Rain must not run into a drone's body when its round hatch is opened or shut. The hatch is a 254 mm hole in a nylon rim that is flat out to radius 151. Design the ring that sits on that rim.

Heights are from the rim, places from the hatch's centre, x right, y rear:
- A battery deck 244 mm across lifts out through it.
- A sponge seal 6 mm wide sits on it at radii 140 to 146.
- At the front the lid's hook, 12 mm wide, catches under an edge at height 4.5. It reaches out to radius 127.5 and pulls up with about 30 N.
- The lid's own flange passes over at height 6.5, outside radius 129.
- M3 screws at (±7, 136.5) hold the hinge, and two more go at (±15, −136).
- Stay cords of 1.5 mm are knotted under it at (±117, −47).

It should also stiffen the rim. 150 a year.

One spun section can do all the jobs: a flat foot, a wall against water, and a lip turned inwards for the hook. Spinning 1 mm 5052 from a ring blank needs only a mandrel, and the closed hoop stiffens the soft nylon rim. The ring is drilled, then anodised for its bond.

The foot runs from radius 133 to 148, so the seal and the hinge screws both have flat metal under them. The wall rises at 75° to 5.5 mm, 1 mm below the lid's flange. Bends have an inside radius of 2 mm, twice the thickness.

The lip is flat from radius 128 in to 124. Its underside is at 4.5, where the hook expects it, and the hook laps it by 3.5 mm. The opening left is 248 mm, which passes the deck with 2 mm a side. Two 2 mm holes in the lip take the cords, so the knots lie under it, inside the wall.

CAD program (CadQuery, mm):

```python
"""Hatch ring. Bonded on the rim, which it stiffens. Its foot carries gasket and hinge, and its lip is the latch's striker."""

import math
import cadquery as cq

M3_CLEAR = 3.4
SPUN_ANGLE = 75
COAMING_R, COAMING_LIP, COAMING_OUT, COAMING_H, COAMING_T = 124, 4, 148, 5.5, 1
LEAF_HOLES = [(x, 136.5) for x in (-7, 7)]
STAY_HOLES = [(x, -47) for x in (-117, 117)]
STAY_HOLE = 2
STRIKER_HOLES = [(x, -136) for x in (-15, 15)]


def polar(r, angle):
    return r * math.cos(math.radians(angle)), r * math.sin(math.radians(angle))


RIM_HOLES = LEAF_HOLES + STRIKER_HOLES


def coaming_line(out):
    """The hatch ring's underside, or its top, from the lip to the edge of its foot."""
    rise, bend, (run, fall) = COAMING_H - COAMING_T, 2 * COAMING_T, polar(1, SPUN_ANGLE)
    wall = (rise - (2 * bend + COAMING_T) * (1 - run)) / fall
    brow_r, heel_r = bend + out, bend + COAMING_T - out
    lip_x = COAMING_R + COAMING_LIP
    heel_x = lip_x + (brow_r + heel_r) * fall + wall * run
    return [
        (COAMING_R, rise + out),
        (lip_x, rise + out),
        (lip_x + brow_r * fall, rise + out - brow_r * (1 - run)),
        (heel_x - heel_r * fall, out + heel_r * (1 - run)),
        (heel_x, out),
        (COAMING_OUT, out),
    ]


inside, outside = coaming_line(0), coaming_line(COAMING_T)[::-1]
ring = (
    cq.Workplane("XZ")
    .moveTo(*inside[0])
    .lineTo(*inside[1])
    .tangentArcPoint(inside[2], relative=False)
    .lineTo(*inside[3])
    .tangentArcPoint(inside[4], relative=False)
    .lineTo(*inside[5])
    .lineTo(*outside[0])
    .lineTo(*outside[1])
    .tangentArcPoint(outside[2], relative=False)
    .lineTo(*outside[3])
    .tangentArcPoint(outside[4], relative=False)
    .lineTo(*outside[5])
    .close()
    .revolve(360, (0, 0, 0), (0, 1, 0))
)
for d, places in ((M3_CLEAR, RIM_HOLES), (STAY_HOLE, STAY_HOLES)):
    ring = ring.cut(cq.Workplane("XY").pushPoints(places).circle(d / 2).extrude(COAMING_H))

result = ring
```
